A small cutting disc under a mower's tail, sweeping 130 mm at 22 m/s, trims borders as the tail swings sideways, so its guard must let grass in from rear and sides, stop a 12 mm finger and block a foot's way forward out to 100 mm each side. From the disc's axis and the blades' underside, it meets a motor cup 27 mm up with three M4 screws on a 32 mm circle and a turning 14 mm hub neck with a 44 mm flange that reaches 21 mm up, squeezes a bellows foot of 40.4 mm bore to 1 mm there, and carries a 2.5 mm plate 5 mm below the blades on four 2.9 mm screws, at 72.6 mm radius, 36° and 132° each side of the rear. The body's rear panel can come to 72 mm behind the axis at blade level, leaning forward 15° as it rises, casters sweep 64 mm about points 132 mm aside and 51 mm ahead, the main cutting disc's guard has a radius of 117 mm about an axis 193 mm ahead, the chassis floor comes down to 32 mm, and 60,000 are needed a year.

Grass must pass where a finger may not, which calls for bars rather than a skirt. The hood's rim ends 14 mm above the blades, and 19 bars, 6.6 mm wide, hang from it past them. The gaps are about 8 mm. Four posts among the bars take the lower plate's screws.

The hood's radius is 72 mm, which leaves about 4 mm round the blade tips, 4 mm to the main disc's guard and 5 mm to the casters' sweep. At the rear a round hood would hit the body panel, so hood and the three rear bars are cut back to the same 15° lean. At their widest swing the blades pass about 2 mm inside them.

On each side a wing carries three fingers, at a pitch of 12 mm, that reach above and below it and block the way forward. A rib ties them to the hood.

PP-GF30 is tough and ignores wet grass. All bars point down, so a two-plate mould forms them without slides.

CAD program (CadQuery, mm):

```python
"""Edge guard. Bars 8 apart hang past the blades round the tail and both sides; a wing on each side carries a row of fingers, tied to the hood by a rib."""

import math
import cadquery as cq

DRAFT = 0.0175  # 1 degree, as a slope
WALL = 3
CORNER = 0.5
SMALL_PILOT = 2.3
SMALL_BOSS = 6
MOTOR_FACE = 30
MOTOR_PCD = 32
GUARD_TOP = MOTOR_FACE - WALL
GUARD_WALL = 3
EDGE_GUARD_R = 72
GUARD_MOUTH, GUARD_PAD_R = 14, 19.8  # where the grass comes in, the rims lie this far above the blades
GUARD_TAIL, GUARD_TAIL_LEAN = 71.4, 0.27  # the edge guard's tail leans like the body's rear panel: its reach at the blades' level, and its slope
COMB_PITCH = 12
COMB_TEETH = 11
COMB_POSTS = (3, 11)
COMB_ROOT = 44
COMB_TOOTH = 6.6
BELLOWS_SQUEEZED = 1
SKID_TOP = -5


def polar(radius, degrees):
    return radius * math.cos(math.radians(degrees)), radius * math.sin(math.radians(degrees))


def drafted(x0, y0, x1, y1, root, tip, slope=DRAFT * 0.6):
    """A prism that narrows from its root to its tip."""
    plane = cq.Plane(((x0 + x1) / 2, (y0 + y1) / 2, root), (1, 0, 0), (0, 0, tip - root))
    return cq.Workplane(plane).rect(x1 - x0, y1 - y0).extrude(abs(tip - root), taper=math.degrees(math.atan(slope)))


def peg(d, root, tip, slope=DRAFT):
    """A round boss or cored hole, d across at its root."""
    height = abs(tip - root)
    return cq.Workplane(obj=cq.Solid.makeCone(d / 2, d / 2 - slope * height, height, cq.Vector(0, 0, root), cq.Vector(0, 0, tip - root)))


MOTOR_SCREWS = [polar(MOTOR_PCD / 2, a) for a in (90, 210, 330)]
HOOD_TOP = GUARD_TOP - BELLOWS_SQUEEZED


def guard_form(radius, depth):
    pad = GUARD_PAD_R + depth / 2
    profile = [
        (0, -30),
        (radius + 0.5 - depth, -30),
        (radius - 0.1 - depth, GUARD_MOUTH),
        (radius - 3.5 - depth, HOOD_TOP - depth),
        (pad + 0.1, HOOD_TOP - depth),
        (pad, GUARD_TOP - depth),
        (0, GUARD_TOP - depth),
        (0, -30),
    ]
    shoulder = cq.selectors.NearestToPointSelector((radius - 3.5 - depth, HOOD_TOP - depth, 0))
    section = cq.Sketch().polygon(profile).vertices(shoulder).fillet(9 - depth)
    return cq.Workplane("XZ").placeSketch(section).revolve(360, (0, 0, 0), (0, 1, 0))


FINGER_WING, FINGERS, FINGER_ROW, FINGER_LOW = [(0, 20), (106, 24), (106, 48), (0, 54), (-106, 48), (-106, 24)], (78, 90, 102), (27, 45), -6
COMB = [(90 + COMB_PITCH * k, abs(k) in COMB_POSTS) for k in range(-COMB_TEETH, COMB_TEETH + 1)]  # the angle of each bar or post, and whether it takes a screw
COMB_SCREW_R = EDGE_GUARD_R + 0.6
COMB_SCREWS = [polar(COMB_SCREW_R, a) for a, screwed in COMB if screwed]


def behind_edge_guard(depth):
    """The room that the body's rear panel takes when the body floats forward at the highest cut, grown by depth."""
    profile = [*((GUARD_TAIL - depth - GUARD_TAIL_LEAN * z, z) for z in (-40, 40)), (150, 40), (150, -40)]
    return cq.Workplane("YZ").polyline(profile).close().extrude(300, both=True)


def edge_guard_form(depth):
    hood = guard_form(EDGE_GUARD_R, depth).cut(behind_edge_guard(depth))
    return hood.faces(">Y").edges().fillet((1 + CORNER) * GUARD_WALL - depth)


def finger(tip, slope=DRAFT * 0.6):
    """Half a finger, from inside the wing to its tip."""
    root = GUARD_MOUTH + 1
    height = abs(tip - root)
    inset = slope * height
    width, length = 3.2, FINGER_ROW[1] - FINGER_ROW[0]
    wide = cq.Sketch().rect(width, length).vertices().fillet(0.8)
    narrow = cq.Sketch().rect(width - 2 * inset, length - 2 * inset).vertices().fillet(0.8 - inset)
    plane = cq.Plane((0, sum(FINGER_ROW) / 2, root), (1, 0, 0), (0, 0, tip - root))
    return cq.Workplane(plane).placeSketch(wide, narrow.moved(cq.Location((0, 0, height)))).loft(ruled=True)


bar, deep_bar = (drafted(inside, -COMB_TOOTH / 2, EDGE_GUARD_R - 0.2, COMB_TOOTH / 2, GUARD_MOUTH, SKID_TOP) for inside in (EDGE_GUARD_R - GUARD_WALL, COMB_ROOT))
post = peg(SMALL_BOSS + 0.6, GUARD_MOUTH, SKID_TOP, DRAFT * 0.6).union(peg(SMALL_BOSS + 0.6, GUARD_MOUTH, GUARD_MOUTH + 3))
rib = drafted(-FINGERS[-1], sum(FINGER_ROW) / 2 - 1.4, FINGERS[-1], sum(FINGER_ROW) / 2 + 1.4, GUARD_MOUTH + 1, GUARD_TOP - 5)
wings = (
    cq.Workplane("XY", origin=(0, 0, GUARD_MOUTH))
    .polyline(FINGER_WING)
    .close()
    .extrude(GUARD_WALL)
    .edges("|Z")
    .edges("<X or >X")
    .fillet(4)
)
under_rim = cq.Workplane("XY", origin=(0, 0, -60)).rect(400, 400).extrude(GUARD_MOUTH + 60)

hood = edge_guard_form(0).cut(under_rim).union(wings).union(rib)
for tip in (FINGER_LOW, GUARD_TOP - 4):
    half_finger = finger(tip)
    for x in FINGERS:
        hood = hood.union(half_finger.translate((x, 0, 0))).union(half_finger.translate((-x, 0, 0)))
hood = hood.cut(edge_guard_form(GUARD_WALL))

# The motor's screws draw the hood's pad up to the cup, and squeeze the bellows' foot round the pad.
hood = hood.faces(">Z").workplane(origin=(0, 0, 0)).hole(20.2).pushPoints(MOTOR_SCREWS).hole(4.5)

for a, screwed in COMB:
    if not screwed:
        hood = hood.union(bar.rotate((0, 0, 0), (0, 0, 1), a))
for x, y in COMB_SCREWS:
    hood = hood.union(post.translate((x, y, 0)))

# the three bars at the tail lean with the hood
for k in (-1, 0, 1):
    hood = hood.union(deep_bar.rotate((0, 0, 0), (0, 0, 1), 90 + k * COMB_PITCH).intersect(behind_edge_guard(GUARD_WALL)))
hood = hood.cut(behind_edge_guard(0))

# cored holes for thread-forming screws
pilot = peg(SMALL_PILOT + 0.1, SKID_TOP, GUARD_MOUTH, DRAFT / 2)
for x, y in COMB_SCREWS:
    hood = hood.cut(pilot.translate((x, y, 0)))

result = hood
```
